Design the plate that carries the furnace's switchgear, about 32 kg in all. Fitted out on the bench, it slides into the cabinet's dry base. Twelve a year.

x is from the doorway's middle, z from the cabinet's floor. The upright mounting plane faces the doorway.

- Two top-hat rails at z 150: x -870 to -467 with three M4 screws at 180 pitch, and x 302 to 910 with four at 185, each row centred.
- Four thyristor units, 5.6 kg, 166 mm deep without fuses, at x -372.5, -177.5, 17.5 and 212.5, with M5 screws at z 62 and 238.
- A wiring duct 60 mm high at z 280, with M4 screws at x ±600.

Eight 25 mm² cables pass to the transformers behind, at x 385, z 38. The transformers leave no access from the rear. Two uprights stand behind at x ±540, up to a deck at z 383, each with an M5 thread at z 316. The floor has M6 threads at x -750, 0 and 750, 25 mm in front of the mounting plane.

Everything must be screwed on from the front, as transformers block the rear. I use a single 3 mm galvanised sheet, laser-cut, folded and tapped. In a dry cabinet it needs no paint.

The plate is 1790 mm long, 5 mm more than the rails at each end, and 330 mm high, which leaves 53 mm under the deck. Nine M4 and eight M5 threads take the units. In 3 mm of steel an M5 has almost four turns. The upper screw of a thyristor unit, with its weight taken at half its depth, is pulled by only 55 × 83 / 176 = 26 N.

The foot is folded forward by 45 mm, so its three M6 screws can be reached from the doorway. The top edge is folded forward by 20 mm and stiffens the plate between the two uprights, where an M5 screw each holds it.

A rounded window of 120 × 48 mm lets the eight cables through. Its bare cut edge could chafe their insulation, which carries 400 V, so I line it with a slip-on plastic edge trim for 3 mm sheet, 310 mm long and slotted to follow the 15 mm corners. It is pressed on at the bench, before the cables are drawn in.

CAD program (OpenSCAD, mm):

```openscad
// Switchgear plate, drawn lying on its back: x is the brief's, y is the height above the cabinet's floor,
// and z points from the mounting plane toward the doorway.

$fn = 96;
eps = 0.01;

function grid(us, vs) = [for (u = us, v = vs) [u, v]];
function spread(count, pitch, middle = 0) =
    [for (k = [0 : count - 1]) middle + (k - (count - 1) / 2) * pitch];
function mid(range) = (range[0] + range[1]) / 2;

FLANGE = 20;
FOOT_FLANGE = 45;
CLEARANCE = [[3, 3.4], [4, 4.5], [5, 5.5], [6, 6.6], [8, 9], [10, 11]];
GEAR_X = [-875, 915];
GEAR_H = 330;
GEAR_T = 3;
BEND_R = 2 * GEAR_T;  // outside radius
GEAR_RAIL_Z = 150;
DUCT_Z = 280;
GEAR_WINDOW = [385, 38];
WINDOW_SIZE = [120, 48];
WINDOW_CORNER = 15;

CONTROL_SUPPLY_U = -826.5;
CONTROL_TERMINALS_U = -514.5;
THYRISTOR_U = spread(4, 195, -80);
HEATER_BREAKERS_U = 412;
AUXILIARY_BREAKERS_U = 853;
CONTROL_SUPPLY_W = 63;
CONTROL_TERMINALS_W = 72;
BREAKERS_W = 198;
AUXILIARY_W = 90;
THYRISTOR_H = 160;
THYRISTOR_FOOT = 16;

// the range that each rail's units fill
SHORT_RAIL = [CONTROL_SUPPLY_U - CONTROL_SUPPLY_W / 2, CONTROL_TERMINALS_U + CONTROL_TERMINALS_W / 2];
LONG_RAIL = [HEATER_BREAKERS_U - BREAKERS_W / 2, AUXILIARY_BREAKERS_U + AUXILIARY_W / 2];

GEAR_FOOT_Z = 25;
GEAR_FOOT_SCREWS = grid(spread(3, 750), [0]);
GEAR_RAIL_SCREWS = grid(concat(spread(3, 180, mid(SHORT_RAIL)), spread(4, 185, mid(LONG_RAIL))), [GEAR_RAIL_Z]);
THYRISTOR_SCREWS = grid(THYRISTOR_U, spread(2, THYRISTOR_H + THYRISTOR_FOOT, GEAR_RAIL_Z));
STAY_U = spread(2, 1080);
STAY_SCREW_Z = 316;
STAY_SCREWS = grid(STAY_U, [STAY_SCREW_Z]);
DUCT_SCREWS = grid(spread(2, 1200), [DUCT_Z]);


// A block with rounded lower corners, inset from the outside of the sheet.
module trough(inset, top) {
    hull() {
        for (y = [BEND_R, GEAR_H - BEND_R])
            translate([y, BEND_R - GEAR_T]) circle(BEND_R - inset);
        translate([inset, BEND_R - GEAR_T])
            square([GEAR_H - 2 * inset, top - BEND_R + GEAR_T]);
    }
}

// The section of the folded sheet.
module folded() {
    difference() {
        trough(0, FOOT_FLANGE);
        trough(GEAR_T, FOOT_FLANGE + eps);
        translate([GEAR_H - GEAR_T - eps, FLANGE])
            square([GEAR_T + 2 * eps, FOOT_FLANGE]);
    }
}

// Holes through a sheet whose upper face is at z = 0.
module drill(places, d) {
    for (at = places)
        translate([at[0], at[1], -GEAR_T - eps])
            cylinder(d = d, h = GEAR_T + 2 * eps);
}

// Clearance holes for a row of screws.
module clear(places, d) {
    drill(places, lookup(d, CLEARANCE));
}

module window() {
    translate([GEAR_WINDOW[0], GEAR_WINDOW[1], -GEAR_T - eps])
        linear_extrude(GEAR_T + 2 * eps)
            offset(r = WINDOW_CORNER)
                square([WINDOW_SIZE[0] - 2 * WINDOW_CORNER, WINDOW_SIZE[1] - 2 * WINDOW_CORNER], center = true);
}

module switchgear_plate() {
    difference() {
        translate([GEAR_X[0], 0, 0])
            rotate([90, 0, 90])
                linear_extrude(GEAR_X[1] - GEAR_X[0])
                    folded();
        window();  // way to the transformers, lined with a slip-on edge trim
        translate([0, GEAR_T, GEAR_FOOT_Z])
            rotate([-90, 0, 0])
                clear(GEAR_FOOT_SCREWS, 6);
        clear(STAY_SCREWS, 5);
        drill(GEAR_RAIL_SCREWS, 4);
        drill(THYRISTOR_SCREWS, 5);
        drill(DUCT_SCREWS, 4);
    }
}

switchgear_plate();
```
